In a toy's hand-worked grab, this worm swings two jaws and must hold them when the child lets go. It stands on the floor of a carrier (the datum), in a 14.6 mm bore, round a spindle 5.7 mm across and 3.5 mm high. The jaws' toothed sectors (module 1, 15 teeth to the full circle, 20°, profile shift 0.5) pivot 14 mm to either side of the axis, 7.5 and 9.1 mm up, and each needs 68 N mm. A lid from 22.6 to 26.1 mm up, with an 11.7 mm hole, keeps the worm in. Above it a driving tube with a 10 mm bore has twelve flutes, 11.3 mm across, from 39 to 44.5 mm up; the drive must slip at about 65 N mm and the tube must stay on. A flange at the tube's foot lies under a collar of the toy's body, which keeps the tube in the toy. Production is 100,000 a year.

Holding without a catch means a shallow thread. One start of module 1 on a 12 mm pitch diameter gives a lead angle of atan(1/12) = 4.8°, which locks at any friction above about 0.08. The two jaws need 136 N mm together; at 15 to 1 and an efficiency of 0.28 that takes 32 N mm at the thread. Their thrust of 136 / 7.5 = 18 N presses the worm's foot on the floor; at a friction of 0.2 and a mean radius of 3.7 mm that adds 13 N mm. Together that is about 45 N mm, 70 % of the slip torque.

Acetal suits both jobs: it slides well and it springs. The worm is moulded, split lengthwise, and cored from its foot with a 6 mm bore that turns on the spindle. A 14 mm collar runs under the lid with 0.2 mm of play.

The top is forked into two prongs, 5.8 mm apart. Their pawls measure 11 mm across, so each bends in 0.5 mm to pass a flute's crest. A prong's section is a segment of a circle, 1.95 mm thick, whose outer fibre lies 1.15 mm from the neutral axis. Over the 12.8 mm from the fork's foot to the pawls' undersides that strains it by about 3 × 1.15 × 0.5 / 12.8² = 1.1 %, which acetal bears. The pawls' flat undersides also hold the tube on while they sit in the flutes. On the crests they are bent in to the 10 mm bore and catch nothing, so during a slip only the flange keeps the tube in the toy. The slip torque remains to be tested.

The part in build123d (millimetres):

```python
"""Worm. The carrier's floor, from which the brief counts heights, lies at z = -11.5."""

import math
from build123d import *

WALL = 1.8
DRAFT = 1.0
CORE_DRAFT = 0.5
PLAY = 0.1
RUN = 0.3  # clearance where two mouldings move on each other
LEAD_IN = 0.3
CORNER_R = 0.6
KNOB_TURN = -18
STROKE = 13
MODULE = 1
PRESSURE_ANGLE = 20
WHEEL_TEETH = 15
WORM_PITCH_D = 12
BACKLASH = 0.25
SHIFT = 0.5
LEAD, SECTOR_R = math.pi * MODULE, WHEEL_TEETH * MODULE / 2
SECTOR_TIP_R = SECTOR_R + (SHIFT + 1) * MODULE
WORM_D, WORM_CORE_D, WORM_BORE, WORM_Z, WORM_COLLAR_T, JOURNAL_D = WORM_PITCH_D + 2 * MODULE, 9.3, 6, (-8.5, 3), 1.4, 11.4
FLUTE_CREST_D = 10
FLUTE_ROOT_D = 11.3
FLUTE_Z = (27.5, 33)
PRONG_GAP, PRONG_TOP, PAWL_D = 5.8, 31.5, 11
PIVOT_Z = {-1: -4, 1: -4 + LEAD / 2}
CHEEK_R = SECTOR_TIP_R + RUN
CARRIER_FOOT, SHAFT_TOP = PIVOT_Z[-1] - CHEEK_R, -0.2
LID_T = 3.5
LID_TOP = SHAFT_TOP + STROKE + WALL
CARRIER_FLOOR, CARRIER_TOP = CARRIER_FOOT + WALL, LID_TOP - LID_T


def slope(degrees):
    return math.tan(math.radians(degrees))


def peg(d, z0, z1, draft=CORE_DRAFT):
    """A round pin that is d across at z0 and narrows toward z1; a negative draft widens it."""
    axis = Plane((0, 0, z0), z_dir=(0, 0, z1 - z0))
    if not draft:
        return Solid.make_cylinder(d / 2, abs(z1 - z0), axis)
    return Solid.make_cone(d / 2, d / 2 - abs(z1 - z0) * slope(draft), abs(z1 - z0), axis)


def coring(d, z0, z1, draft=DRAFT):
    """A blind hollow from its mouth at z0 to its floor at z1, with a rounded corner."""
    hollow = peg(d, z0, z1, draft)
    return hollow.fillet(CORNER_R, hollow.edges().filter_by_position(Axis.Z, *about(z1, PLAY)))


def block(x, y, z, draft=CORE_DRAFT):
    """A block over the spans x and y at z[0] that narrows toward z[1]; a negative draft widens it."""
    long, wide, high, up = x[1] - x[0], y[1] - y[0], abs(z[1] - z[0]), z[1] > z[0]
    lean = high * slope(draft)
    base = Plane((x[0], y[up], z[0]), x_dir=(1, 0, 0), z_dir=(0, -1 if up else 1, 0))
    return Solid.make_wedge(long, high, wide, lean, lean, long - lean, wide - lean, base)


def about(middle, width):
    return middle - width / 2, middle + width / 2


def both_sides(solid):
    return [solid, solid.mirror(Plane.XZ)]


# A right-hand worm, so that the jaws shut clockwise; its forked top is the slip clutch
core, tip, pitch_r, prong = WORM_CORE_D / 2, WORM_D / 2, WORM_PITCH_D / 2, (FLUTE_CREST_D - RUN) / 2
collar, fork, pawl = CARRIER_TOP - 2 * PLAY, LID_TOP - 2 * PLAY, FLUTE_Z[0] + 2 * PLAY
with BuildPart() as groove:
    with BuildLine() as turn:
        Helix(LEAD, LEAD, pitch_r)
    with BuildSketch(Plane.XZ):
        flank = [(pitch_r + rise, (LEAD / 2 + BACKLASH) / 2 + rise * slope(PRESSURE_ANGLE)) for rise in (-1.25 * MODULE, 1.25 * MODULE)]
        Polygon(*[(r, -z) for r, z in flank], *flank[::-1], align=None)
    sweep(path=turn.line, is_frenet=True)
with BuildPart() as worm:
    with BuildSketch(Plane.XZ):
        Polygon((0, CARRIER_FLOOR), (core - LEAD_IN, CARRIER_FLOOR), (core, CARRIER_FLOOR + LEAD_IN),
                (core, WORM_Z[0]), (tip, WORM_Z[0] + 0.8), (tip, WORM_Z[1] - 0.8), (core, WORM_Z[1]),
                (core, collar - WORM_COLLAR_T - 1), (tip, collar - WORM_COLLAR_T), (tip, collar), (JOURNAL_D / 2, collar),
                (JOURNAL_D / 2, fork), (prong, fork), (prong, PRONG_TOP - 2 * LEAD_IN), (prong - 2 * LEAD_IN, PRONG_TOP), (0, PRONG_TOP), align=None)
    revolve()
    first = PIVOT_Z[1] - LEAD * (90 - KNOB_TURN) / 360  # a groove faces each jaw's tooth
    for k in range(-3, 3):
        add(groove.part.moved(Pos(0, 0, first + k * LEAD)), mode=Mode.SUBTRACT)
    with BuildPart(mode=Mode.PRIVATE) as pawls:
        with BuildSketch(Plane.XY.offset(pawl)):
            RegularPolygon(FLUTE_ROOT_D / 2 - PLAY / 2, 4)
        extrude(amount=PRONG_TOP - pawl - 1)
        with BuildSketch(Plane.XZ):
            Polygon((0, pawl), (PAWL_D / 2, pawl), (PAWL_D / 2, pawl + 1.5), (prong - 2 * PLAY, PRONG_TOP - 1), (0, PRONG_TOP - 1), align=None)
        revolve(mode=Mode.INTERSECT)
    add(pawls.part)
    add(both_sides(Rot(-90, 0, 0) * block(about(0, PRONG_GAP), (-PRONG_TOP - 1, -fork - 0.5), (0, tip), -CORE_DRAFT)), mode=Mode.SUBTRACT)
    add(coring(WORM_BORE, CARRIER_FLOOR, fork - WALL, CORE_DRAFT), mode=Mode.SUBTRACT)

result = worm.part
```
